Two props per guitar, 3,000 a year, stand between a wooden strut inside the body and the thin sheet-metal back, so that the strut can't sag and let the neck's angle change. The strut's underside is flat, 25 mm wide, and lies 27.5 mm above the floor of a seat 3 mm deep in a 40 mm round wooden pad on the back; that seat will be bored to suit the prop. Bodies vary by some tenths of a millimetre, and the back should end up sprung out by half a millimetre to keep everything tight; the 27.5 mm is measured with it sprung, and is about 27 mm at rest. The prop is glued into its loose pad first, and the two go in last as one, pushed sideways under the strut with the pad dry on the back. A 3 mm wood screw then comes down through the strut, with 25 mm of its length below it. Each prop carries about 80 N.

The load is small, 80 N on about 129 mm² at the chamfered end or 0.6 MPa, so the screw sets the size rather than the strength. A 16 mm maple dowel leaves about 7 mm of wood round the screw's pilot, which guards against splitting in end grain, and it stays well inside the strut's 25 mm width.

The nominal length is 27.5 mm. Each one is chosen for its body, so that it springs the back out by the half millimetre asked for. Facing and parting off on a lathe makes any length equally easy.

The upper end has a 1.5 mm chamfer, which lets it ride in under the strut as it is pushed sideways. The lower end is left square for its seat, where it is glued. The 2.1 mm pilot runs right through, so the 25 mm of screw never meets solid wood.

The model, in OpenSCAD:

```openscad
// Post.

$fn = 96;

SHEET = 0.8;
DEPTH = 80;
BACK_ARCH = [[0.95, 0], [0.8, 3], [0.65, 4]]; // share of the outline, rise
SHELF_Z = -25;
WELL_T = 1.2;
STICK = 25;
SHIM_T = 1.5;
STICK_Z = SHELF_Z - WELL_T - SHIM_T - STICK / 2;
PAD_T = 6;
PAD_SEAT = 3;
POST_D = 16;
POST_LEAD = 1.5;
FLOOR_Z = -DEPTH - BACK_ARCH[len(BACK_ARCH) - 1][1] + SHEET;
POST_L = STICK_Z - STICK / 2 - (FLOOR_Z + PAD_T - PAD_SEAT); // chosen for each body to spring the back out 0.5, as it is drawn; wedged in dry, then screwed
PILOT = 2.1; // for a 3 mm screw that cuts its own thread

module post() {
    rotate_extrude()
        polygon([
            [PILOT / 2, 0],
            [POST_D / 2, 0],
            [POST_D / 2, POST_L - POST_LEAD],
            [POST_D / 2 - POST_LEAD, POST_L],
            [PILOT / 2, POST_L]
        ]);
}

post();
```
